A welded sheet steel connector box, 120 × 240 mm at its mouth with 1.9 mm walls, needs a frame round that mouth on which a flat lid can seal. The lid seats on six posts whose tops stand 6 mm out from the mouth; their shanks need 7.1 mm holes at ±51 mm across and at 0 and ±111 mm along, from the centre. A foam gasket, 4 mm thick as cut, lies between frame and lid, and should be squeezed by about a third. Wiring is done through the opening, which must be at least 75 × 180 mm. The box hangs indoors in oil mist. Sixty a year.

The gasket sets the thickness. The lid stops 6 mm from the mouth, and a frame of 3.42 mm leaves 2.58 mm for foam that is 4 mm thick: squeezed by 35 percent, however hard the screws are turned.

The frame is 18 mm wide all round, which leaves a window of 84 × 204 mm. That width puts the posts on the middle of the band, with foam on both sides of each hole. The window's corners have a 5 mm radius, so the gasket can follow them and hands meet no sharp notch.

The outline equals the box's, 120 × 240 mm, so the edge can be welded tight all round.

I cut it from DC01 sheet, the kind of soft steel into which posts can be clinched. The post holes are drilled after welding, so that heat does not shift them, and the frame is zinc plated with the box.

The model, in FreeCAD:

```python
"""Box rim."""

import FreeCAD as App
import Part
from FreeCAD import Vector

CORNER_R = 2  # handled corners of cut plates
BOX_W = 120
BOX_H = 240
RIM_W, RIM_T, WINDOW_R = 18, 3.42, 5
LID_SCREWS = [(s * (BOX_W - RIM_W) / 2, k * (BOX_H - RIM_W) / 2) for s in (-1, 1) for k in (-1, 0, 1)]
LID_POST_D = 7.1
t = RIM_T


def rounded_plate(w, h, r):
    plate = Part.makeBox(w, h, t, Vector(-w / 2, -h / 2, 0))
    upright = [e for e in plate.Edges if e.BoundBox.ZLength > t / 2]
    return plate.makeFillet(r, upright)


border = rounded_plate(BOX_W, BOX_H, CORNER_R / 2)
window = rounded_plate(BOX_W - 2 * RIM_W, BOX_H - 2 * RIM_W, WINDOW_R)
holes = [Part.makeCylinder(LID_POST_D / 2, t, Vector(x, y, 0)) for x, y in LID_SCREWS]
border = border.cut([window] + holes)

result = border
Part.show(result)
```
